In the base of an indoor robot, steel plates lie one above the other and must be held parallel with their facing sides 176 mm apart, on two levels with four supports each. The plates are 2 to 4 mm thick and have 6.6 mm holes for M6 x 16 screws. At worst, a hand on the robot's screen and the weight above press one support with about 250 N, or pull it with about 150 N, and push it sideways with 100 N. The four lower ones pass through 22 mm holes in a plastic cover. With eight per robot, 1,600 are needed a year, all alike.

The loads are small: 250 N on a 20 mm bar is under 1 MPa, and 100 N sideways adds at most 100 × 176 / 785 = 22 MPa in bending. What counts is that all posts have the same length and stand square, so that the plates lie flat.

Round 6061-T6 bar, 20 mm in diameter, is sawn to 176 mm. The broad flat ends keep each post upright when its screw is tightened, and the bar passes the cover's 22 mm holes with 1 mm to spare all round. Both ends are drilled 19 mm deep and tapped M6 for 16 mm. A screw enters 14 mm at most, through the thinnest plate, so it never runs out of thread. One length for both levels means one saw stop, one drill jig and no mix-ups in assembly.

The part in FreeCAD (millimetres):

```python
"""Post."""

import FreeCAD as App
import Part
from FreeCAD import Vector

POST_D = 20
POST_L = 176
END_THREAD = (16, 19)  # M6 in both ends: depth of thread and of drill
PITCHES = {3: 0.5, 4: 0.7, 5: 0.8, 6: 1, 8: 1.25}


def tapped(shape, d, point, direction, thread, drill):
    """Blind tapped hole: the thread at its major diameter, and the tap drill below it."""
    shape = shape.cut(Part.makeCylinder(d / 2, thread, point, direction))
    return shape.cut(Part.makeCylinder((d - PITCHES[d]) / 2, drill, point, direction))


post = Part.makeCylinder(POST_D / 2, POST_L)
for point, direction in (
    (Vector(0, 0, POST_L), Vector(0, 0, -1)),
    (Vector(0, 0, 0), Vector(0, 0, 1)),
):
    post = tapped(post, 6, point, direction, *END_THREAD)

result = post
Part.show(result)
```
